A robot's gripping tool holds mouldings with suction cups, which users shift sideways to suit each part. The cups sit on two straight rails, so 400 rails a year are needed.

Positions are from the rail's middle.

- Two slit clamps with 20.1 mm round bores hold the rail. They are 48 mm wide and centred at 96 mm each side.
- A cup holder with the same bore, 26 mm wide, is centred at 200 mm each side. It should be able to move out by another 10 mm.
- A rubber cap covers the last 22 mm at each end.
- Load: 100 N at each cup in any direction, acting up to 80 mm from the rail's axis.
- The tool hangs on a fast arm, so every gram counts.
- Warm mouldings, oil mist, and clamps slid along it often.

Round clamps and sideways adjustment call for plain round tube: 20 mm outside with a 2 mm wall, in 6063-T6. It is a stock section, so it only needs sawing and deburring. It must be drawn tube that slides through a 20.1 mm bore: extruded tube may be over 20.2 mm and would not enter the clamps.

The length is 490 mm. Half of it is the holder's outer edge at 213 mm, 10 mm for moving it, and 22 mm for the cap.

With its holder moved out by 10 mm, the cup hangs 90 mm outside its clamp. There 100 N bends the tube to 100 x 90/464 = 19 MPa and moves the cup by about 0.08 mm. Across the axis the same force twists it with 8 N m, or 9 MPa, and moves the cup's lip another 0.2 mm. Slanting along the rail, it has a lever of up to 120 mm and bends the tube to 100 x 120/464 = 26 MPa. 6063-T6 yields at 170 MPa or more. A solid bar would weigh nearly three times as much for stiffness the cups don't need.

There are no holes or flats, so a clamp grips anywhere. The surface is left bare; its wear under sliding clamps is to be tested.

CAD program (FreeCAD, mm):

```python
"""Tool bar."""

import FreeCAD as App
import Part
from FreeCAD import Vector

RIGHT = Vector(1, 0, 0)
BAR_D = 20
BAR_WALL = 2
BAR_L = 490

end = Vector(-BAR_L / 2, 0, 0)
bar = Part.makeCylinder(BAR_D / 2, BAR_L, end, RIGHT)
bore = Part.makeCylinder(BAR_D / 2 - BAR_WALL, BAR_L, end, RIGHT)

result = bar.cut(bore)
Part.show(result)
```
